Design the wheel of a one-stage reduction between a toy's tiny solar-fed motor and its propeller shaft.

- Ratio 3:1, at 6.0 mm running centres.
- Mating pinion: acetal, 10 involute teeth, module 0.3, 20° pressure angle, profile shift +0.45, tip diameter 3.8 mm.
- Shaft: 1.5 mm steel, knurled under the wheel. A 2.2 mm collar stops the wheel; its face is the datum.
- Measured from the datum away from the collar, the pinion's teeth run from -0.5 to 3.4 mm, and a bearing wall stands at 4.0 mm.
- Free radius round the shaft: 5.5 mm.
- Input 0.05 mN m at 11,100 rpm, without lubricant.
- A child presses the wheel on by hand. It must run true and not slip.
- Centres may vary by 0.1 mm either way.
- One per toy, 200,000 toys a year.

Three times 10 teeth gives 30, and module 0.3 then puts the standard centres at exactly 6.0 mm. The pinion's shift of +0.45 must be balanced, so the wheel takes -0.45 and ends at a tip diameter of 9.4 mm. I take 0.11 mm of backlash off the wheel's teeth, because the centres can close by 0.1 mm.

The tooth force is only about 0.15 mN m/4.5 mm = 0.03 N, so friction matters more than strength. At so small a force acetal runs dry even against an acetal pinion, and moulding repeats such fine teeth. The rim is 1.4 mm wide and lies wholly within the pinion's length.

A rim that narrow would wobble on the shaft, so the hub is 3.0 mm long and 3.2 mm across. Its bore has 0.02 mm of play, which keeps it true, and three ribs bite on the knurl over 2.4 mm. All teeth lie in one mould half, so no parting line crosses them, and the gate sits on the hub.

The model, in build123d:

```python
"""Gear. Its z runs away from the collar: the hub's chamfered end, at z = -0.8, seats on the datum, and the teeth run from z = 0 to 1.4."""

import math
from build123d import *

SIDES = (-1, 1)
PLAY, GRIP = 0.05, 0.1  # on the diameter: default clearance, for which this bore takes GEAR_PLAY, and interference on the ribs' lands
LAND_W = 0.25  # the width of a rib
GRIP_L, RAMP_L = 0.9, 0.4  # default bearing length of the ribs, for which this bore takes KNURL_L, and the length of their ramp
LEAD = 0.3  # default lead-in chamfer; this bore's is 0.15
MODULE, PINION_TEETH, GEAR_TEETH = 0.3, 10, 30  # tooth counts
SHIFT, PRESSURE_ANGLE = 0.45, 20
BACKLASH, ROOT_ROOM = 0.11, 0.2  # as it runs; the backlash comes off the gear's teeth
RUNNING_CENTRES = MODULE * (PINION_TEETH + GEAR_TEETH) / 2
PINION_D = 3.8
GEAR_D = 9.4
GEAR_T = 1.4
GEAR_HUB_D = 3.2
GEAR_HUB_L = 3
GEAR_PLAY = 0.02  # in the bores of pinion and gear, which keeps them running true
SHAFT_D = 1.5
KNURL_L = 2.4  # the ribs bite over this length and hold 30 N, twice what pulls the propeller off
UP = (Align.CENTER, Align.CENTER, Align.MIN)


def tan(degrees):
    return math.tan(math.radians(degrees))


def polar(length, degrees):
    return Vector(length, 0).rotate(Axis.Z, degrees)


def socket(diameter, depth, mouth=LEAD):
    """The room of a socket that runs along +z from its chamfered mouth."""
    with BuildPart() as part:
        Cylinder(diameter / 2, depth, align=UP)
        Cone(diameter / 2 + mouth, diameter / 2, mouth, align=UP)
    return part.part


def ribbed_socket(peg_d, depth, straight, grip=GRIP_L, mouth=LEAD, play=PLAY):
    """The same with three ribs, which grip the last of a peg whose straight part goes in so far."""
    bore, crest, start = peg_d + play, (peg_d - GRIP) / 2, straight - grip - RAMP_L
    with BuildPart() as ribs:
        with BuildSketch(Plane.XY.offset(start)):
            with PolarLocations(crest, 3, 45):
                Rectangle(0.4, LAND_W)
            Circle(crest, mode=Mode.SUBTRACT)
        extrude(amount=depth)
        with Locations((0, 0, start)):
            Cone(bore / 2 + 0.02, crest - 0.01, RAMP_L, align=UP, mode=Mode.SUBTRACT)
    with BuildPart() as part:
        add(socket(bore, depth, mouth))
        add(ribs.part, mode=Mode.SUBTRACT)
    return part.part


def gear_outline(teeth, shift, tip_d, mate_d, backlash=0):
    """Involute spur teeth whose roots clear the mate's tips; the first points along +x."""
    pitch_r = MODULE * teeth / 2
    base_r = pitch_r * math.cos(math.radians(PRESSURE_ANGLE))
    root_r, tip_r = RUNNING_CENTRES - mate_d / 2 - ROOT_ROOM, tip_d / 2

    def involute(r):
        angle = math.acos(min(base_r / r, 1))
        return math.degrees(math.tan(angle) - angle)

    thickness = MODULE * (math.pi / 2 + 2 * shift * tan(PRESSURE_ANGLE)) - backlash
    half = math.degrees(thickness / (2 * pitch_r)) + involute(pitch_r)
    start = max(base_r, root_r)
    radii = [start + (tip_r - start) * k / 4 for k in range(5)]
    with BuildSketch() as outline:
        with BuildLine():
            for k in range(teeth):
                middle, step = 360 * k / teeth, 360 / teeth
                for side in SIDES:
                    Spline(*[polar(r, middle + side * (half - involute(r))) for r in radii])
                    if root_r < start:
                        Line(polar(root_r, middle + side * half), polar(start, middle + side * half))
                tip, root = half - involute(tip_r), half - involute(start)
                ThreePointArc(*[polar(tip_r, middle + a) for a in (-tip, 0, tip)])
                ThreePointArc(*[polar(root_r, middle + a) for a in (root, step / 2, step - root)])
        make_face()
    return outline.sketch


with BuildPart() as gear:
    extrude(gear_outline(GEAR_TEETH, -SHIFT, GEAR_D, PINION_D, BACKLASH), amount=GEAR_T, dir=(0, 0, 1))
    with Locations((0, 0, (GEAR_T - GEAR_HUB_L) / 2)):
        Cylinder(GEAR_HUB_D / 2, GEAR_HUB_L, align=UP)
        add(ribbed_socket(SHAFT_D, GEAR_HUB_L, GEAR_HUB_L, KNURL_L, 0.15, GEAR_PLAY), mode=Mode.SUBTRACT)

result = gear.part
```
